Design the rear cover of a small robot's torso. Tutors take it off often. Origin midway between the hip axes; x to the robot's left, y backward, z up, mm.
- Four pillars with M3 threads end at y 56.85, at (x, z) = (±17, 18) and (±30.5, 80.5).
- The frame's side walls have their outer faces at x ±54.2. A filler strip on each ends at y 10.7, with a ring of 13.5 radius round z 71.
- A 7 mm cable bundle leaves each side at y 32, z 73. It is already in place when the cover goes on from behind. So is one from each leg, which comes in below at x ±57, y 32, z 11 and is tied down at x ±40, y 26, z 14.5.
- USB and charging sockets open downward within x ±13, up to y 35.
- It carries a rocker switch for a 19.2 x 13 cut-out, worked from below.
- The whole robot draws about 11 W on average. Four of its 19 servos and the electronics sit in the torso, and their share of the heat must get out.
- Hip brackets reach up to z 10, the head turns above z 91.5, and the arms' brackets turn outside x ±59.5.
- 500 a year.

Frequent removal and a cable already in place settle the shape: the cover must slide straight on from behind. Each side has a 10 mm slot, open at the front edge, that passes over the 7 mm bundle. The sides end at z 44 and leave the lower corners open for the legs' bundles. Only four M3 screws into the pillars hold it, in 3.6 mm holes.

It is folded from one laser-cut blank of 1.2 mm 5052-H32: a rear face whose inside rests on the pillars, two slanted facets, two sides over the walls, and a flange at top and bottom. The flanges are bent last. They are 66 mm wide and reach forward to y 23.

The lower flange lies at z 11, 1 mm above the hip brackets. It holds the switch and has a 26 mm wide notch for the two sockets, so nothing on the cover needs opening for charging. Nine upright slots of 46 x 3 mm give about 1,200 mm² of vent in the rear face.

CAD program (build123d, mm):

```python
"""Back cover. Drawn facing -y; it is fitted turned half round about z, so the brief's x and y change sign here."""

import math
from collections import namedtuple
from build123d import *

SHEET = 1.2  # thickness; the inside bend radius is one thickness
BEND = 2 * SHEET  # outside radius of a bend
RELIEF = 1.3  # notch where a flange ends inside a blank
M3 = 3
M3_WIDE = 3.6
PAD = 19.25  # from the origin to the inner face of the frame's back plate
HORN_D = 20
SHOULDER_Z = 71
SIDE_X = 53  # inner face of the frame's side walls
BETWEEN = PAD
BRACE_W = 21.4
BRACE_RING = HORN_D + 7
WINDOW_Z = 73
COVER_HALF, COVER_EDGE, COVER_TOP, COVER_SIDE_Z = SIDE_X + 2 * SHEET, 11, 90, 44
FACET = 15  # each slanted facet runs so far in x and in y
BACK_FOLD_Z, BACK_BOTTOM = 18, 11
BACK_LID_HALF, BACK_LID_Y = 33, 23  # top and bottom flange
BACK_VENT, BACK_VENTS, BACK_VENT_PITCH, BACK_VENT_Z = (46, 3), 9, 7, 51
ARM_PORT = (32, WINDOW_Z, 10)  # y, z and width of the slot that slides over the arm's bundle
SWITCH_X = 2
SWITCH_Y = 45.5
SWITCH_CUT = (19.2, 13)
SOCKET_NOTCH = (26, 35)  # width and far edge of the opening for the USB and charging sockets
BOARD_T = 1.6
BOARD_Z = 49
BOARD_HOLES = [(-17, -31), (17, -31), (-30.5, 31.5), (30.5, 31.5)]
BOARD_SEAT_H = 6
Spacer = namedtuple("Spacer", "thread pitch flats length stud depth")
PILLAR = Spacer(M3, 0.5, 5.5, 30, 6, 6)
BACK_Y = BETWEEN + BOARD_SEAT_H + BOARD_T + PILLAR.length + SHEET
RIGHT, LEFT = -1, 1
THROUGH = 200


def both(points):
    """The points, and their mirror images about the first axis's zero in reverse order."""
    return [*points, *[(-p[0], *p[1:]) for p in reversed(points) if p[0]]]


def outline(corners):
    """A polygon of (u, v) or (u, v, corner radius)."""
    area = sum(a[0] * b[1] - a[1] * b[0] for a, b in zip(corners, [*corners[1:], corners[0]]))
    with BuildSketch() as shape:
        Polygon(*[c[:2] for c in (corners if area > 0 else corners[::-1])], align=None)
        for corner in corners:
            if len(corner) > 2 and corner[2]:
                fillet(shape.vertices().sort_by_distance((*corner[:2], 0))[0], corner[2])
    return shape.sketch


def bent(points, t=SHEET):
    """Section of a sheet whose outer skin follows the points, bent one way with an inside radius of t."""
    skin = [Vector(*p) for p in points]
    ways = [(b - a).normalized() for a, b in zip(skin, skin[1:])]
    inward = [Vector(0, 0, math.copysign(1, ways[0].cross(ways[1]).Z)).cross(w) for w in ways]
    inner = [p + (a + b) * (t / (1 + a.dot(b))) for p, a, b in zip(skin, [inward[0], *inward], [*inward, inward[-1]])]
    radii = [0, *[t] * (len(skin) - 2), 0]
    return outline([*[(p.X, p.Y, 2 * r) for p, r in zip(skin, radii)], *[(p.X, p.Y, r) for p, r in zip(inner[::-1], radii)]])


def circles(centres, d):
    with BuildSketch() as shape:
        with Locations(*centres):
            Circle(d / 2)
    return shape.sketch


def setback(angle):
    """From the outer corner of a bend to where its flat begins."""
    return BEND * math.tan(math.radians(angle / 2))


BOARD_PILLARS = [(x, BOARD_Z + y) for x, y in BOARD_HOLES]


def faceted_cover(depth, fold_z, chin, bottom):
    """The shell without its flanges: a face at y = -depth, two slanted facets that taper downward, and two sides."""
    fold, back = COVER_HALF - FACET, setback(45)
    slant = FACET * math.sqrt(2) - back
    with BuildPart() as cover:
        with BuildSketch(Plane.XY.offset(bottom)):
            add(bent(both([(COVER_HALF, -COVER_EDGE), (COVER_HALF, FACET - depth), (fold, -depth)])))
        extrude(amount=COVER_TOP - bottom)
        with BuildSketch(Plane.YZ):
            add(circles([(0, SHOULDER_Z)], BRACE_RING + 2 * COVER_EDGE - BRACE_W))
        extrude(amount=COVER_HALF, both=True, mode=Mode.SUBTRACT)
        for s in (RIGHT, LEFT):
            with BuildSketch(Plane(origin=(s * fold, -depth, 0), x_dir=(s, 1, 0), z_dir=(1, -s, 0))):
                add(outline([(back, 0), (back, fold_z), (slant, COVER_SIDE_Z), (THROUGH, COVER_SIDE_Z), (THROUGH, 0)]))
            extrude(amount=depth, both=True, mode=Mode.SUBTRACT)
            with BuildSketch(Plane.XZ):
                add(outline([(s * chin, 0), (s * chin, bottom), (s * (fold - back), fold_z), (s * THROUGH, fold_z), (s * THROUGH, 0)]))
            extrude(amount=THROUGH, mode=Mode.SUBTRACT)
    return cover.part


with BuildPart() as cover:
    add(faceted_cover(BACK_Y, BACK_FOLD_Z, BACK_LID_HALF, BACK_BOTTOM + BEND))
    with BuildSketch(Plane.YZ):
        SlotCenterPoint((0, ARM_PORT[1]), (-ARM_PORT[0], ARM_PORT[1]), ARM_PORT[2])
    extrude(amount=COVER_HALF, both=True, mode=Mode.SUBTRACT)
    fillet([e for e in cover.edges().filter_by(Axis.X) if e.center().Y > -BRACE_RING and abs(e.center().Z - ARM_PORT[1]) < ARM_PORT[2] / 2 + 0.1], 1)  # the slot's mouth
    with BuildSketch(Plane.XZ):
        with Locations((0, COVER_TOP)):
            Rectangle(2 * BACK_LID_HALF, 2 * BEND)
            with Locations(*both([(BACK_LID_HALF + RELIEF / 2, 0)])):
                SlotOverall(2 * (BEND + RELIEF), RELIEF, rotation=90)
    extrude(amount=BACK_Y, mode=Mode.SUBTRACT)
    with BuildSketch(Plane.YZ):
        add(bent([(-BACK_LID_Y, BACK_BOTTOM), (-BACK_Y, BACK_BOTTOM), (-BACK_Y, COVER_TOP), (-BACK_LID_Y, COVER_TOP)]))
    extrude(amount=BACK_LID_HALF, both=True)
    with BuildSketch(Plane.XZ.offset(BACK_Y)):
        with Locations((0, BACK_VENT_Z)):
            with GridLocations(BACK_VENT_PITCH, 0, BACK_VENTS, 1):
                SlotOverall(*BACK_VENT, rotation=90)
        add(circles(BOARD_PILLARS, M3_WIDE))
    extrude(amount=-SHEET, mode=Mode.SUBTRACT)
    with BuildSketch(Plane.XY.offset(BACK_BOTTOM)):
        with Locations((-SWITCH_X, -SWITCH_Y)):
            Rectangle(*SWITCH_CUT)
        RectangleRounded(SOCKET_NOTCH[0], 2 * SOCKET_NOTCH[1], 1)
    extrude(amount=SHEET, mode=Mode.SUBTRACT)

result = cover.part
```
